Needed: 800 a year, eight per rover, for one job in two kinds of wheel bracket. The piece braces the right angle between a horizontal foot and a vertical plate below it. All neighbours are rigid PVC.

Datum: the inside of the right angle, x along the foot, y down.
- The foot is 2 thick. Its slots or notches are 2 to 2.1 wide and take a tongue 8 long, centred on x = 11.
- Driven bracket: the piece lies flat against the side edge of a plate 4 thick, its corner in line with that plate's outer face. A gearbox's case comes within 0.5 mm of its inner side.
- Idle bracket: its edge butts against the plate's face, which ends at y = 22. The foot ends at x = 24.
- Worst standing load: 6 N up at a wheel 33 mm outside the corner, shared by two pieces. A drop adds about 0.3 J per wheel.

A triangle braces this corner with little material, and one flat piece can suit both brackets. The slots fix the thickness, so I rout it from 2 mm rigid PVC and solvent-cement it.

Both legs are 22 long. That uses the full depth of the idle bracket's plate and stops 2 mm short of the end of its foot. The tips are cut to a 2 mm land, since a feather edge would break in handling.

The tongue is 8 long and 2 high, the thickness of the foot, so it ends flush and doesn't hold the bracket off the floor. Beside its root are two round notches of 1.1 mm radius. Without them the cutter would leave a fillet there, and the shoulders wouldn't seat on the foot.

Two pieces share 6 N × 33 mm, or 0.2 N m. Over a 22 mm leg that is about 5 N each. The drop is what they are for.

CAD program (FreeCAD, mm):

```python
"""Gusset. Its origin is its square corner; x runs along the foot."""

import FreeCAD as App
import Part
from FreeCAD import Vector

SHEET = 2
GUSSET_TENON_L, GUSSET_RELIEF = 8, 1.1
GUSSET, GUSSET_LAND = 22, 2


def tenoned(blank, root, length, height, relief):
    """A plate's outline with a tenon along the y of root; a notch at each side lets its shoulders seat."""
    def at(x, y):
        return root.multVec(Vector(x, y, 0))

    side = length / 2
    outer = side + 2 * relief
    # The tenon stands on the blank's first side
    tenon = Part.makePolygon([at(side, 0), at(side, height), at(-side, height), at(-side, 0)])
    rest = Part.makePolygon([at(-outer, 0)] + blank[1:] + [blank[0], at(outer, 0)])
    notches = [
        Part.Arc(at(outer, 0), at(side + relief, -relief), at(side, 0)).toShape(),
        Part.Arc(at(-side, 0), at(-side - relief, -relief), at(-outer, 0)).toShape(),
    ]
    edges = [notches[0]] + tenon.Edges + [notches[1]] + rest.Edges
    return Part.Face(Part.Wire(edges))


blank = [
    Vector(0, 0, 0),
    Vector(GUSSET, 0, 0),
    Vector(GUSSET, GUSSET_LAND, 0),
    Vector(GUSSET_LAND, GUSSET, 0),
    Vector(0, GUSSET, 0),
]
root = App.Placement(Vector(GUSSET / 2, 0, 0), App.Rotation(Vector(0, 0, 1), 180))
plate = tenoned(blank, root, GUSSET_TENON_L, SHEET, GUSSET_RELIEF)
gusset = plate.translated(Vector(0, 0, -SHEET / 2)).extrude(Vector(0, 0, SHEET))

result = gusset
Part.show(result)
```
